A conductor that sits in a potted junction box, links a solar panel's ribbon to a bypass diode and carries the diode's heat away. 17.4 A; the diode loses about 7 W in shade, shared between two such conductors.

Measure from the box's centre. The ribbon, 8 x 0.4 mm, rises at x = 3.2 mm on the centreline, is folded outward to x = 12.2 mm, and is soldered there by iron in a few seconds. The diode's terminal, 12 mm wide, lies on the same face from x = 4 to 14 mm, at y = 13 or -13 mm. Plastic pegs of 2 mm at x = 32, y = ±13 mm hold the part and are headed over it to 4 mm.

The box's inside ends at x = 62.4 and y = ±20.9 mm. A live neighbour mirrors this part beyond x = 0; keep at least 2 mm between them. Two million a year.

Heat wants a broad plate, while the soldering iron wants a small one. One stamping gives both: 1 mm copper, pierced and blanked, then tinned.

The plate runs from x = 1.5 to 50 mm and is 39 mm wide. It spreads the heat over about 17.6 cm² a face and leaves 3 mm to its neighbour.

A notch 13 mm wide and 16 mm deep lets the ribbon rise. In it stands a solder tab, 10 mm wide, from x = 6.5 to 12.5 mm, so 5.7 mm of the fold lies on it. The tab hangs on a neck 5 mm wide, which keeps the iron's heat in. At 17.4 A the neck's 5 mm² carries 3.5 A/mm². The slits beside the tab are 1.5 mm, wider than the sheet is thick, so the punches last.

The diode's terminal lies wholly on solid plate. Holes of 2.5 mm give the pegs 0.25 mm all round.

The model, in FreeCAD:

```python
"""Terminal plate."""

import FreeCAD as App
import Part
from FreeCAD import Vector

RIB_Y = 13
PLATE_T, PLATE_GAP, PLATE_END, PLATE_W, PLATE_R = 1, 3, 50, 39, 0.5  # both plates spread the diode's 7 W
TAB_X, TAB_END, TAB_W, NECK_W, NOTCH_X, NOTCH_W = 6.5, 12.5, 10, 5, 17.5, 13  # solder tab, on a neck that keeps the iron's heat in it
PEG_X = 32
PEG_HOLE = 2.5


def plate_corners():
    """From one corner at the gap round the solder tab and the far end."""
    half = [(PLATE_GAP / 2, PLATE_W / 2), (PLATE_GAP / 2, NOTCH_W / 2), (NOTCH_X, NOTCH_W / 2), (NOTCH_X, NECK_W / 2),
            (TAB_END, NECK_W / 2), (TAB_END, TAB_W / 2), (TAB_X, TAB_W / 2)]
    return [*half, *[(x, -y) for x, y in reversed(half)], (PLATE_END, -PLATE_W / 2), (PLATE_END, PLATE_W / 2)]


points = [Vector(x, y, 0) for x, y in plate_corners()]
flat = Part.Face(Part.makePolygon(points + points[:1]))
part = flat.extrude(Vector(0, 0, PLATE_T))
part = part.makeFillet(PLATE_R, [e for e in part.Edges if e.BoundBox.ZLength > PLATE_T / 2])

for y in (-RIB_Y, RIB_Y):
    part = part.cut(Part.makeCylinder(PEG_HOLE / 2, PLATE_T + 2, Vector(PEG_X, y, -1)))

result = part
Part.show(result)
```
